- Sets how far a boat's foredeck cover is pulled down on its seal. One part serves each half of the deck, port and starboard.
- Lies on a flat aluminium deck, under the cover's flat rim. Each half of the deck falls 12 degrees outboard and 7 degrees forward.
- Screw line in plan, from the centreline at the aft row (x forward, y outboard): (0, 0), (0, 493), (1376, 84), (1376, 0) mm.
- M6 screws pass through it, at pitches measured along the sloping deck: four at 120 mm centred on y = 246; ten at 150 mm along the slanting side, centred on (706, 283); one at (1376, 42).
- The seal is a 6 mm closed-cell sponge strip whose outer edge runs 15 mm inside the screw line. It seals best when squeezed by a third.
- The rim's outer edge is 13 mm outside the screw line.
- Each screw pulls about 6 kN. Salt spray.
- 40 a year.

Screws that pull on sponge alone squeeze it hard at each screw and hardly at all between them. A hard stop makes the squeeze even, and lets the screws be tightened fully.

The stop is a flat strip 4 mm thick, so 6 mm of sponge ends at 4 mm, a third less. It is laser-cut from 5052-H32 as one half-frame and welded to the deck, so it cannot be lost or left out when the cover comes off.

The strip is 26 mm wide with the screws on its middle. The rim therefore bears on both sides of each screw and does not tip. Its outer edge is flush with the rim's. Its inner edge stops 2 mm short of the sponge, so the sponge is not pinched.

The fifteen holes are 6.6 mm. They go square through a flat plate, so the same piece turned over fits the other half of the deck.

The model, in build123d:

```python
"""Hood land: the stop under the foredeck cover's rim, port half.

Drawn in its place on the boat, sloping with the deck: x forward, y to port, z up. The brief's (0, 0) is at x = 1813, y = 0.
"""

import math
from build123d import *

def sin(degrees):
    return math.sin(math.radians(degrees))


def cos(degrees):
    return math.cos(math.radians(degrees))


X, Y, Z = Vector(1, 0, 0), Vector(0, 1, 0), Vector(0, 0, 1)
CLEAR = {4: 4.5, 5: 5.5, 6: 6.6, 8: 9, 10: 11}
HULL_T = 4
CREST_X = 1790
CREST_Z = 749
CAMBER = 12
SHEER_AFT = 3
SHEER_FORE = 7
RAKE = 33
RIM_T = 4
RIM_OUT = 32
LAND_T = 4
LAND_IN = 6
SCREW_OUT = 19
SCREW_PITCH = 150
CROSS_PITCH = 120
SIDE_SCREWS, STERN_SCREWS, HOOD_SCREWS, CROSS_SCREWS = 11, 3, 10, 4
STEP_HALF = 122
STEP_Z = 1392
LEAN = 26
NOTCH_X = 500
NOTCH_Z = 1136
HOUSE_END = 1746
HOOD_START = 1850
NOSE_X = 3170
HOOD_HALF = 462
NOSE_HALF = 70
HOOD_SETBACK = 18  # leaves a driver room behind the hood's end
SHEER = Plane((CREST_X, 0, CREST_Z), X, (0, -cos(CAMBER), sin(CAMBER)))
AFT_DECK = Plane(SHEER.origin, X * cos(SHEER_AFT) + SHEER.y_dir * sin(SHEER_AFT), SHEER.y_dir * cos(SHEER_AFT) - X * sin(SHEER_AFT))
FORE_DECK = Plane(SHEER.origin, X * cos(SHEER_FORE) - SHEER.y_dir * sin(SHEER_FORE), SHEER.y_dir * cos(SHEER_FORE) + X * sin(SHEER_FORE))
WALL = Plane((0, STEP_HALF, STEP_Z), -X, (0, cos(LEAN), sin(LEAN)))
STERN = Plane((NOTCH_X, 0, NOTCH_Z), -Y, (-cos(RAKE), 0, sin(RAKE)))
SEAT = HULL_T + LAND_T + RIM_T


def at(point, z_dir=Z, x_dir=None):
    """A place with its z axis along z_dir."""
    return Plane(origin=point, x_dir=x_dir, z_dir=z_dir).location


def on(plane, x=None, y=None, z=None):
    """The point of a plane that has the two coordinates given."""
    known, free = Vector(x or 0, y or 0, z or 0), X if x is None else Y if y is None else Z
    return known + free * ((plane.origin - known).dot(plane.z_dir) / free.dot(plane.z_dir))


def grid(place, dx, dy, nx=2, ny=2):
    return [place * Pos(dx * (i - (nx - 1) / 2), dy * (j - (ny - 1) / 2)) for i in range(nx) for j in range(ny)]


def outline(*points, plane=Plane.XY):
    """A closed polygon as a sketch; a third number on a point rounds that corner."""
    with BuildSketch(plane) as sketch:
        Polygon(*[p[:2] for p in points], align=None)
        for p in points:
            if len(p) > 2:
                fillet(sketch.vertices().sort_by_distance(p[:2])[0], p[2])
    return sketch.sketch


def laid_on(plane, points):
    """A polygon given in plan, laid on a sloping plane."""
    return outline(*[tuple(plane.to_local_coords(on(plane, x, y)))[:2] for x, y in points], plane=plane)


def holes(places, d, depth=15):
    with Locations(*places):
        Hole(d / 2, depth)


def house_foot():
    """Where the deckhouse's port walls stand on their rim, in plan."""
    seat = AFT_DECK.offset(SEAT)
    corners = [seat.intersect(a).intersect(b) for a, b in ((STERN, Plane.XZ), (STERN, WALL), (WALL, Plane.YZ.offset(HOUSE_END)))]
    return [(c.X, c.Y) for c in corners]


def house_margin(out, end):
    (x0, _), (x1, y1), (x2, y2) = house_foot()
    return [(x0 - out, 0), (x1 - out, y1 + out), (x2 + end, y2 + out), (x2 + end, 0)]


def hood_margin(out, end):
    wide, aft = out * math.hypot(1, (HOOD_HALF - NOSE_HALF) / (NOSE_X - HOOD_START)), HOOD_START - HOOD_SETBACK - end
    half = lambda x: HOOD_HALF + (NOSE_HALF - HOOD_HALF) * (x - HOOD_START) / (NOSE_X - HOOD_START) + wide
    return [(aft, 0), (aft, half(aft)), (NOSE_X + out, half(NOSE_X + out)), (NOSE_X + out, 0)]


def row(deck, a, b):
    """The middle of a row of rim screws, on the deck's underside, with x along the row."""
    a, b = on(deck, *a), on(deck, *b)
    return at((a + b) / 2, deck.z_dir, b - a)


def row_screws(*names):
    return [p for name in names for p in grid(ROWS[name][0], ROWS[name][2], 0, ROWS[name][1], 1)]


ROWS = {
    "stern": (row(AFT_DECK, *house_margin(SCREW_OUT, 0)[:2]), STERN_SCREWS, SCREW_PITCH),
    "side": (row(AFT_DECK, *house_margin(SCREW_OUT, 0)[1:3]), SIDE_SCREWS, SCREW_PITCH),
    "front": (row(AFT_DECK, *house_margin(SCREW_OUT, SCREW_OUT)[2:]), CROSS_SCREWS, CROSS_PITCH),
    "back": (row(FORE_DECK, *hood_margin(SCREW_OUT, SCREW_OUT)[:2]), CROSS_SCREWS, CROSS_PITCH),
    "hood": (row(FORE_DECK, *hood_margin(SCREW_OUT, -HOOD_SETBACK)[1:3]), HOOD_SCREWS, SCREW_PITCH),
    "nose": (row(FORE_DECK, *hood_margin(SCREW_OUT, 0)[2:]), 1, 0),
}
HOOD_HOLES = row_screws("back", "hood", "nose")


def band(deck, outer, inner, lift, thickness, screws=(), over=0):
    """The port half of a frame between two margins; over carries its ends past the centreline."""
    with BuildPart() as part:
        extrude(laid_on(deck.offset(lift), [(x, y or -over) for x, y in outer + inner[::-1]]), thickness, dir=deck.z_dir)
        if screws:
            holes(screws, CLEAR[6])
    return part.part


deck = FORE_DECK
margin = hood_margin
screws = HOOD_HOLES

result = band(deck, margin(RIM_OUT, RIM_OUT), margin(LAND_IN, LAND_IN), HULL_T, LAND_T, screws)
```
